This is the moving top of an alignment stage, on which customers screw their fixtures under a camera. Datum: table centre, underside.

- Work face 160 mm square. M5 threads on a 146 mm square and M4 on an 86 mm square, at corners and mid-sides. Blocks turn 0.5 mm below the table's corners, so fixture screws may enter 9 mm at most.
- A 60 mm square view, its corners rounded by 2 mm at most, must stay open when the table shifts 5 mm any way.
- It rests on four hubs, 20.95 mm in diameter, at (±57.5, ±57.5), which enter it by 3 mm. Each takes four M3 × 8 screws from above, on a 15 mm circle along X and Y, with at least 4 mm in the hub. No head may stand above the work face.
- A 3 mm pin clocks each hub: at (62.1, −52.9), and turned by 90° for the others. It stands 2 mm out.
- 100 N midway between two hubs may bend it by 0.02 mm.
- Indoor air; 200 a year.

Sag sets the thickness. A 70 mm square opening leaves 60 mm clear after a 5 mm shift and sides 45 mm wide. At 10 mm thick, such a side bends 100 × 115³ / (48 × 69,000 × 3,750) = 0.012 mm.

I mill it from stress-relieved 12 mm 6061-T6 plate, 1 mm off each face, and skim the work face last, lying on the finished underside. Anodising protects it from handling.

The hub registers are 21 mm in diameter and 3 mm deep. Their 0.8 mm lead-in draws in hubs that stand slightly off. In each floor a reamed seat takes 4 mm of the clocking pin. The M3 heads sink 3.3 mm, just under the work face, which leaves 3.7 mm of metal below them and 4.3 mm of screw in the hub. The fixture threads go right through and do not stop a long screw, so the 9 mm limit must stand in the customer's instructions. The top rims are chamfered, 1 mm outside and 0.5 mm at the opening.

CAD program (CadQuery, mm):

```python
"""Table."""

from math import cos, radians, sin
import cadquery as cq

CLEAR = {1.6: 1.8, 2: 2.4, 3: 3.4, 4: 4.5, 6: 6.6}
COUNTERBORE = {2: 4.4, 3: 6.2, 4: 8, 6: 11}
LEAD_IN = 0.3
PRESS = 0.02  # off the diameter of a pin's seat
DOWEL = 3
DOWEL_IN = 4
TABLE, TABLE_T, TABLE_CHAMFER = 160, 10, 1
PLATE_R = 5
APERTURE, APERTURE_R, APERTURE_CHAMFER = 70, 2, 0.5
OUTER_SQUARE, INNER_SQUARE = 146, 86  # M5 and M4 holes for the work, whose screws may enter 9 mm at most
TABLE_SINK = 3.3
PIVOT = 57.5
TURNS = {"X1": 0, "X2": 180, "Y": 270, "idle": 90}  # the pinwheel
HUB_D = 21
HUB_RECESS = 3
HUB_LEAD_IN = 0.8  # with equal chamfers on the hub and its pin hole, draws in a hub that stands 1.6 mm and 8 degrees off
HUB_PCD = 15
CLOCK_R = 6.5
CLOCK_ANGLE = 45
CLOCK_AT = (CLOCK_R * cos(radians(CLOCK_ANGLE)), CLOCK_R * sin(radians(CLOCK_ANGLE)))


def square_pattern(side):
    """Corners and mid-sides of a square, in order round it."""
    return [(i * side / 2, j * side / 2) for i, j in ((-1, -1), (0, -1), (1, -1), (1, 0), (1, 1), (0, 1), (-1, 1), (-1, 0))]


def cross_pattern(circle):
    return [(circle / 2, 0), (0, circle / 2), (-circle / 2, 0), (0, -circle / 2)]


def turned(axis, x, y):
    """A point of the X1 corner, carried round the pinwheel to another."""
    a = radians(TURNS[axis])
    return (round(x * cos(a) - y * sin(a), 4), round(x * sin(a) + y * cos(a), 4))


def pinwheel(points):
    """Points given from the centre of the X1 hub, carried round to all four hubs."""
    return [turned(a, PIVOT + x, y - PIVOT) for a in TURNS for x, y in points]


def rims(body, d, z):
    """Edges of the bores of diameter d that open at height z."""
    return body.edges("%CIRCLE").filter(
        lambda e: abs(e.radius() - d / 2) < 1e-4 and abs(e.Center().z - z) < 1e-4
    )


TABLE_SCREWS = pinwheel(cross_pattern(HUB_PCD))
TABLE_DOWELS = pinwheel([CLOCK_AT])

table = (
    cq.Workplane("XY")
    .box(TABLE, TABLE, TABLE_T, centered=(True, True, False))
    .edges("|Z")
    .fillet(PLATE_R)
    .faces(">Z")
    .edges()
    .chamfer(TABLE_CHAMFER)
)
aperture = (
    cq.Workplane("XY")
    .box(APERTURE, APERTURE, TABLE_T, centered=(True, True, False))
    .edges("|Z")
    .fillet(APERTURE_R)
)
table = table.cut(aperture)
table = table.edges(
    cq.selectors.BoxSelector(
        (-APERTURE / 2 - 1, -APERTURE / 2 - 1, TABLE_T - 0.1),
        (APERTURE / 2 + 1, APERTURE / 2 + 1, TABLE_T + 0.1),
    )
).chamfer(APERTURE_CHAMFER)

table = (
    table.faces(">Z")
    .workplane(origin=(0, 0, 0))
    .pushPoints(square_pattern(OUTER_SQUARE))
    .hole(5)
    .faces(">Z")
    .workplane(origin=(0, 0, 0))
    .pushPoints(square_pattern(INNER_SQUARE))
    .hole(4)
    .faces(">Z")
    .workplane(origin=(0, 0, 0))
    .pushPoints(TABLE_SCREWS)
    .cboreHole(CLEAR[3], COUNTERBORE[3], TABLE_SINK)
)
table = rims(table, COUNTERBORE[3], TABLE_T).chamfer(LEAD_IN)

# registers for the hubs
table = table.cut(
    cq.Workplane("XY").pushPoints(pinwheel([(0, 0)])).circle(HUB_D / 2).extrude(HUB_RECESS)
)
table = rims(table, HUB_D, 0).chamfer(HUB_LEAD_IN)

# reamed press fits with a flat floor, on which the pins are pressed home
table = table.cut(
    cq.Workplane("XY")
    .workplane(offset=HUB_RECESS)
    .pushPoints(TABLE_DOWELS)
    .circle((DOWEL - PRESS) / 2)
    .extrude(DOWEL_IN)
)
table = rims(table, DOWEL - PRESS, HUB_RECESS).chamfer(LEAD_IN)

result = table
```
